Anchors the strap that keeps a mains plug in a power module. Positions are x from the module's left side and z from its underside, in mm; depths are ahead of the front panel.
- Fixings on the panel: a 4 mm screw with a 6 mm head at (38.7, 36), and an M3 screw at (38.7, 4) that clamps a 5 mm handle leg.
- The strap's head snaps into a slot 3.6 (along x) by 5.3, in sheet up to 1.3 thick. It needs 4.3 of depth from the sheet's front face. Place the slot at z 20, between x 40 and 43.
- The inlet's flange starts at x 44 and stands out 3; plugs start at x 47.
- A fan blows out between diameters 20 and 38 round (22.7, 20), past diagonal spokes 2.2 wide.
- Load: 50 N straight forward at the slot.
- 100,000 a year.

The slot has to stand off the panel, because the strap's head needs depth behind it. So this is a small U-shaped stamping in 1.2 mm galvanised steel.

The foot lies on the panel. Its two arms run out along the fan's spokes to the fixings. From the foot the sheet rises and folds toward the inlet into a plate whose back is 4.6 mm off the panel. The strap's head then ends 1.5 mm short of the panel, and the plate passes 1.6 mm over the inlet's flange. It tapers to the slot at x 41.2 and ends at 44.6, short of the plug.

The arms are weakest where they leave the fold, 6 mm each. There 50 N on a 6 mm lever gives 104 MPa in bending; in 0.8 mm sheet it would be about 235, too near yield. Foot and plate do shade one of the fan's four openings, which is the price of anchoring beside the plug.

The part in FreeCAD (millimetres):

```python
"""Retainer bracket. Stands on the panel under the fan's right-hand screws; its arms follow the grille's spokes."""

import FreeCAD as App
import Part
from FreeCAD import Vector

H = 40
FAN_PITCH = 32
FAN_X, FAN_Z = 22.7, H / 2
FAN_RIGHT = FAN_X + FAN_PITCH / 2
FAN_LOW, FAN_HIGH = FAN_Z - FAN_PITCH / 2, FAN_Z + FAN_PITCH / 2
BRACKET_X, BRACKET_OUT, BRACKET_W, BRACKET_T, BRACKET_R = 32.4, 5.2, 24, 1.2, 1
ANCHOR_X = 41.2
ANCHOR_SLOT = (3.6, 5.3)
ANCHOR_W = 6.8
STRAP_W = 5

t, heel, nose, side = BRACKET_T, BRACKET_X + BRACKET_R + BRACKET_T / 2, ANCHOR_X + ANCHOR_W / 2, BRACKET_W / 2
ear_x, ear_z = (heel + t, FAN_RIGHT + 3.8), H / 2 - 0.2


def prism(points, direction):
    return Part.Face(Part.makePolygon(points + points[:1])).extrude(direction)


half = [(heel, side), (ear_x[0], side), (ear_x[0], ear_z), (ear_x[1], ear_z), (ear_x[1], side + 1), (ear_x[0], side / 2)]
outline = half + [(x, -z) for x, z in half[::-1]]
foot = prism([Vector(x, 0, FAN_Z + z) for x, z in outline], Vector(0, -t, 0))
foot = foot.makeFillet(1.4, [
    e for e in foot.Edges
    if e.BoundBox.YLength > t / 2 and abs(e.CenterOfMass.z - FAN_Z) > side + 0.5
])
for z, radius in ((FAN_LOW, 1.7), (FAN_HIGH, 2.15)):
    foot = foot.cut(Part.makeCylinder(radius, 3 * t, Vector(FAN_RIGHT, t, z), Vector(0, -1, 0)))

# folded sheet: inside bends first, then the outside ones
back, front = BRACKET_X - t / 2, BRACKET_X + t / 2
outer, inner = -BRACKET_OUT - t / 2, -BRACKET_OUT + t / 2
profile = [
    (ear_x[0], 0), (back, 0), (back, outer), (nose, outer),
    (nose, inner), (front, inner), (front, -t), (ear_x[0], -t),
]
sheet = prism([Vector(x, y, FAN_Z - side) for x, y in profile], Vector(0, 0, BRACKET_W))
for bend_x, radius in ((front, BRACKET_R), (back, BRACKET_R + t)):
    sheet = sheet.makeFillet(radius, [
        e for e in sheet.Edges
        if e.BoundBox.ZLength > side and abs(e.CenterOfMass.x - bend_x) < 0.01
    ])

# the plate tapers to the anchor
corner = prism(
    [Vector(x, -BRACKET_OUT + t, FAN_Z + z) for x, z in [(ear_x[0], side), (nose, side), (nose, STRAP_W)]],
    Vector(0, -2 * t, 0),
)

slot = Part.makeBox(
    ANCHOR_SLOT[0], 2 * t, ANCHOR_SLOT[1],
    Vector(ANCHOR_X - ANCHOR_SLOT[0] / 2, -BRACKET_OUT - t, FAN_Z - ANCHOR_SLOT[1] / 2),
)
slot = slot.makeFillet(0.4, [e for e in slot.Edges if e.BoundBox.YLength > t])

result = (
    foot.fuse(sheet)
    .cut(corner)
    .cut(corner.mirror(Vector(0, 0, FAN_Z), Vector(0, 0, 1)))
    .cut(slot)
    .removeSplitter()
)
Part.show(result)
```
